Between a sprinkler pipe and the aluminium body clamped on it, we need a piece that keeps flowing water off the casting, centres the body in the pipe's hole, fills that hole above the paddle and stops the paddle's stem.

Heights are from the pipe's axis. The pipe is 88.9 mm outside, with a 50.8 mm hole. The body's recess follows the pipe at radius 46.75. Its throat is 14.4 mm across at height 69.8, where it opens into a 20 mm seat, and widens downward by 2° a side. A rubber seal in the seat leaves 1.6 mm of height above the throat's edge. A 3 × 3 mm gasket of 49.4 mm bore stretches round the piece.

The 6 mm stem pivots at height 75.5 and must stop at 5° each way, under 2,400 N mm. The paddle's web ends at height 31; its hub, 15.5 mm wide and 5.5 mm thick, rises to 38.5. Cold to 49 °C water, 30,000 a year.

HDPE suits standing water and is springy enough to snap in, so this is one moulding. A barb 0.3 mm proud of the throat's radius holds it, and stands 1.4 mm high, inside the 1.6 mm under the seal.

The collar is 50 mm across, for easy entry into the 50.8 mm hole, and reaches 2 mm below the pipe's surface. Two dams, 2.8 mm thick under the flange and drafted to 2.4 mm at the free edge, come down to height 32.5, 1.5 mm above the paddle's web. The gap between them narrows upward from 23 to 15 mm, and is still 19 mm at the top of the 15.5 mm hub.

The stop is a flared mouth. From height 48.5 it narrows upward for 8 mm at the stem's own 5°, so the stem lies along it and doesn't dig into an edge. At 27 mm below the pivot, 2,400 N mm is about 90 N.

Two mould pins meet at the tube's waist and two slides free the barb. The sprue feeds a dam's free edge, to leave the gasket's face clean.

The part in OpenSCAD (millimetres):

```openscad
// Throat liner. It keeps the flow off the casting. Its collar centres the saddle in the pipe's hole, two dams shut that hole
// over the vane, its flared mouth stops the stem both ways, and its barb snaps over the throat, into the stem seal.

$fn = 96;
FINE = 360;  // facets of the large radii
eps = 0.01;

PIPE_D = 88.9;
PIPE_HOLE = 50.8;
PIPE_Z = 53.5;
DECK_Z = 49;
NECK_Z = 73.6;
WAIST_R = 31;
GROOVE_DEPTH = 2.3;
NECK_GAP = 0.4;
THROAT_D = 14.4;
SEAT_DEPTH = 3.8;
DAM_T = 3;
DAM_Z = 32.5;
DAM_GAP = [23, 15];
LINER_T = 2;
COLLAR_H = 2;
BARB = 0.3;
BARB_H = 1.4;
STOP_Z = 48.5;
STOP_L = 8;
LEAN = 5;  // the vane leans upstream at rest, and as far downstream in alarm
STEM_D = 6;
PIN_D = 3;
SEAT_R = PIPE_D / 2;
COLLAR_R = PIPE_HOLE / 2 - 0.4;
THROAT_Z = NECK_Z - SEAT_DEPTH;
BASE_Z = PIPE_Z + NECK_Z + NECK_GAP;
PIVOT_Z = BASE_Z + PIN_D / 2;
MOUTH_R = (PIVOT_Z - PIPE_Z - STOP_Z) * tan(LEAN) + STEM_D / 2 / cos(LEAN);

neck = THROAT_D / 2 - 0.05;
foot = SEAT_R - 1;

// A revolve about z of the outline through [radius, z] points.
module turned(points) {
    rotate_extrude() polygon(points);
}

// Round posts or holes of diameter d at the height end, which widen toward start by their draft.
module posts(d, start, end, draft = 0) {
    turned([[0, start], [d / 2 + abs(end - start) * tan(draft), start], [d / 2, end], [0, end]]);
}

// A disc over the pipe's hole that follows the pipe, from low to high above its surface; its rim widens downward by the draft.
module pipe_disc(outer, low, high, draft = 0) {
    $fn = FINE;
    intersection() {
        rotate([90, 0, 0])
            linear_extrude(4 * WAIST_R, center = true)
                difference() {
                    circle(SEAT_R + high);
                    circle(SEAT_R + low);
                }
        posts(2 * outer, 0, DECK_Z, draft);
    }
}

// The outside of the collar and the dams, which narrows downward.
module rim() {
    posts(2 * COLLAR_R - 0.3, DECK_Z, DAM_Z, 0.6, $fn = FINE);
}

module gap() {
    translate([0, 0, DAM_Z])
        rotate([90, 0, 0])
            linear_extrude(2 * DAM_T, center = true)
                polygon([
                    [-DAM_GAP[0] / 2, -eps], [DAM_GAP[0] / 2, -eps], [DAM_GAP[0] / 2, 0],
                    [DAM_GAP[1] / 2, SEAT_R - DAM_Z], [0, SEAT_R], [-DAM_GAP[1] / 2, SEAT_R - DAM_Z],
                    [-DAM_GAP[0] / 2, 0]
                ]);
}

module dams() {
    tip = DAM_T / 2 - (DECK_Z - DAM_Z) * tan(1);
    difference() {
        intersection() {
            rotate([90, 0, 0])
                cylinder(r = SEAT_R + GROOVE_DEPTH - 1, h = DAM_T + 1, center = true, $fn = FINE);
            rotate([90, 0, 90])
                linear_extrude(PIPE_D, center = true)
                    polygon([[-tip, DAM_Z], [tip, DAM_Z], [DAM_T / 2, DECK_Z], [-DAM_T / 2, DECK_Z]]);
            rim();
        }
        gap();
    }
}

// flange and collar
module collar() {
    intersection() {
        pipe_disc(WAIST_R, -COLLAR_H, GROOVE_DEPTH);
        rim();
    }
}

// The room inside the collar, under the flange and the tube.
module hollow() {
    pipe_disc(COLLAR_R - LINER_T - 0.2, -COLLAR_H - 1, GROOVE_DEPTH - LINER_T, 1);
}

module tube() {
    turned([
        [0, foot], [neck + (THROAT_Z - foot) * tan(2), foot], [neck, THROAT_Z],
        [neck + BARB + 0.05, THROAT_Z + 0.1], [neck + BARB + 0.05, THROAT_Z + 0.4],
        [neck - 0.3, THROAT_Z + BARB_H], [0, THROAT_Z + BARB_H]
    ]);
}

module bore() {
    turned([
        [0, foot], [MOUTH_R + 2, foot], [MOUTH_R, STOP_Z], [MOUTH_R - STOP_L * tan(LEAN), STOP_Z + STOP_L],
        [neck - 1.5, THROAT_Z + BARB_H], [neck - 1.5, THROAT_Z + BARB_H + eps], [0, THROAT_Z + BARB_H + eps]
    ]);
}

difference() {
    union() {
        difference() {
            union() {
                collar();
                tube();
            }
            hollow();
        }
        dams();
    }
    bore();
}
```
